- Removable outer half of a round equipment bay on a drone's nacelle, opened to reach two plugs. This one must also let air through, low in the bay.
- Datum: bay axis and lower edge. The bay is 280 mm high and 132 mm in diameter outside, and the door covers the half away from the wing.
- A bulkhead rim of 64.5 mm radius stands at each end. Each has M3 threads 20° round from the split line on both sides, at heights 10 and 270 mm.
- The fixed half, the foot below and the head above continue the same outside.
- At one split line (+x in the model) an outrigger's bracket laps the door's edge by 11 mm. Inside the edge is its backing strip, of 64.7 mm radius, at heights 208 to 242 mm; outside is its clevis, 66.45 mm from the bay's middle, at heights 205 to 249 mm.
- Slipstream and rain; hardly any load.
- Five a year.

This is a light cover, and five a year rule out a mould, so it is sintered in PA12 and painted. The wall is 1.2 mm at 66 mm outside radius. That leaves 0.3 mm over the bulkhead rims, so it drops on them without forcing. Over the outrigger's backing strip it leaves only 0.1 mm, less than the print error, and the edge may bind there. Before painting, sand 0.2 mm off the inside of that edge, 12 mm wide and from height 205 to 245 mm; 1 mm of wall remains.

It stops 0.2 mm short of its nominal line at both ends and along the split, as room for paint and print error. Four 3.4 mm holes meet the threads at the corners.

Between the rims a thin half-tube would spread and flutter. Two inner beads, 2.3 mm high, stiffen it at 115 and 195 mm. For the air there are two round ports, 22 mm at height 93 and 8 mm at height 78. They are open, so rain can get in there.

The model, in build123d:

```python
"""Vented door. z runs up the bay's axis from 280 mm below the bay's lower edge; the wing lies toward -y."""

from math import cos, radians, sin
from build123d import *

M3_HOLE = 3.4
NACELLE_R, WALL, SEAM = 66, 1.2, 0.2
FOOT_TOP = 280
HEAD_Z = 560
DOOR_PORTS = [(49, 373, 22), (91, 358, 8)]  # angle, z and diameter, in the front left door
BAY_SCREW = 10
BAY_ANGLE = 20
SEAT_Z = 798
SUB, CUT = Mode.SUBTRACT, Mode.INTERSECT
UP = (Align.CENTER, Align.CENTER, Align.MIN)


def along(at, way, across=None):
    """A place at a point, with its z along a way."""
    return Plane(origin=at, x_dir=across, z_dir=way).location


def polar(r, angle):
    return r * cos(radians(angle)), r * sin(radians(angle))


def radial(r, angle, z):
    """A place on a round wall, with its z outward."""
    return along((*polar(r, angle), z), (*polar(1, angle), 0))


def rounds(places, d, start, end, mode=Mode.ADD):
    """Bosses, or with SUB holes, from start to end along each place's z."""
    with Locations(*places), Locations((0, 0, start)):
        Cylinder(d / 2, end - start, align=UP, mode=mode)


def block(x, y, z, mode=Mode.ADD):
    """A box between two values on each axis."""
    with Locations((sum(x) / 2, sum(y) / 2, sum(z) / 2)):
        Box(abs(x[1] - x[0]), abs(y[1] - y[0]), abs(z[1] - z[0]), mode=mode)


def turned(points, mode=Mode.ADD):
    """A profile of (radius, z), revolved."""
    with BuildSketch(Plane.XZ) as profile:
        with BuildLine():
            Polyline(*points, close=True)
        make_face()
    revolve(profile.sketch, Axis.Z, mode=mode)


DOOR_ANGLES = (BAY_ANGLE, 180 - BAY_ANGLE)
BAY_SCREW_Z = (FOOT_TOP + BAY_SCREW, HEAD_Z - BAY_SCREW)


def half_shell(side, angles):
    """Half of the tube between foot and head."""
    turned([(NACELLE_R - WALL, FOOT_TOP + SEAM), (NACELLE_R, FOOT_TOP + SEAM), (NACELLE_R, HEAD_Z - SEAM), (NACELLE_R - WALL, HEAD_Z - SEAM)])
    block((-70, 70), (side * SEAM, side * 70), (0, SEAT_Z), CUT)
    rounds([radial(NACELLE_R, angle, z) for angle in angles for z in BAY_SCREW_Z], M3_HOLE, -3, 1, SUB)


def make_nacelle_door():
    """Opened to plug the wing's two leads."""
    with BuildPart() as door:
        for z in (FOOT_TOP + 115, HEAD_Z - 85):  # stiffening beads
            turned([(NACELLE_R - 3.5, z), (NACELLE_R - 1, z), (NACELLE_R - 1, z + WALL), (NACELLE_R - 3.5, z + WALL)])
        half_shell(1, DOOR_ANGLES)
    return door.part


with BuildPart() as door:
    add(make_nacelle_door())
    for angle, z, d in DOOR_PORTS:
        rounds([radial(NACELLE_R, angle, z)], d, -5, 1, SUB)

result = door.part
```
